The rotating body of a scrubbing robot's wheel carries the tyre outside and the motor's magnet ring inside. Measured outward from its joint with the inner cover, which has a 150 mm spigot and six M4 screws on a 160 mm circle, the magnet ring (150 mm outside) lies at 4 to 41, a 6002 bearing (32 mm outside) at 35.5 to 44.5 and an encoder ring of 40.7 mm bore at 41.5 to 44.5; the fixed axle ends at 44 and the windings at 43, and the tyre's bore tapers from 158.7 to 157.5 mm between 7 and 43. The wheel bears 900 N and 25 N·m at up to 80 °C on wet floors, a body panel leaves 50 mm of depth, and we need 4,000 a year.

The shape is a cup, closed on the outside so that water has one joint less to enter by. Turned from solid it would start as a 2.9 kg blank, so at this volume it is die-cast in A380, and only the faces and bores that locate something are turned.

The rim is about 4 mm thick between magnet ring and tyre. Its outside tapers by 0.9°, which is both the die's draft and the seat for the tapered tyre. A 6 mm flange, 168 mm across, takes the M4 threads. The end wall is 3.5 mm thick, and the whole is 48 mm deep.

A boss 40 mm across holds the bearing, and the encoder ring slips over it. The seat is 31.975 mm, 0.025 mm tight. From 20 to 80 °C the aluminium outgrows the steel ring by about 0.019 mm, so a bearing of full size is still held by 0.006 mm. One at its lower limit, 0.011 mm smaller, would be 0.005 mm loose when hot and creep in its seat. The press fit alone is therefore not enough: the outer ring must also be set in the seat with a retaining compound rated above 80 °C.

CAD program (CadQuery, mm):

```python
"""Hub. z runs outward along the axle; the joint with the inner cover lies at z = 8."""

import math
import cadquery as cq

HOT_TIGHT = 0.025
OUTER_BEARING_Z = 43.5
HUB_WALL_Z = 52.5
ROTOR_R = 75
HUB = [(0, 53), (12.5, 53), (13, HUB_WALL_Z), (16 - HOT_TIGHT / 2, HUB_WALL_Z), (16 - HOT_TIGHT / 2, 44), (16.5, OUTER_BEARING_Z), (20, OUTER_BEARING_Z), (20.3, HUB_WALL_Z), (69, HUB_WALL_Z),
       (74, 49), (ROTOR_R, 49), (ROTOR_R, 8.5), (75.5, 8), (84, 8), (83.7, 14), (79.3, 14), (78.7, 51), (72, 56), (0, 56)]


def drilled_bore(d, start, depth):
    """A blind hole up the z axis, with the drill's point."""
    return (
        cq.Workplane("XZ")
        .polyline([(0, start), (d / 2, start), (d / 2, start + depth), (0, start + depth + d / 2 / math.tan(math.radians(59)))])
        .close()
        .revolve(360, (0, 0, 0), (0, 1, 0))
    )


hub = (
    cq.Workplane("XZ")
    .polyline(HUB)
    .close()
    .revolve(360, (0, 0, 0), (0, 1, 0))
    .edges("%CIRCLE")
    .filter(lambda e: abs(e.radius() - 79.3) < 0.01)
    .fillet(1)
)

screw_hole = cq.Workplane("XY", origin=(0, 0, 8)).circle(4 / 2).extrude(6).union(drilled_bore(3.3, 8, 9.8))
for k in range(6):
    hub = hub.cut(screw_hole.translate((80, 0, 0)).rotate((0, 0, 0), (0, 0, 1), 60 * k))

result = hub
```
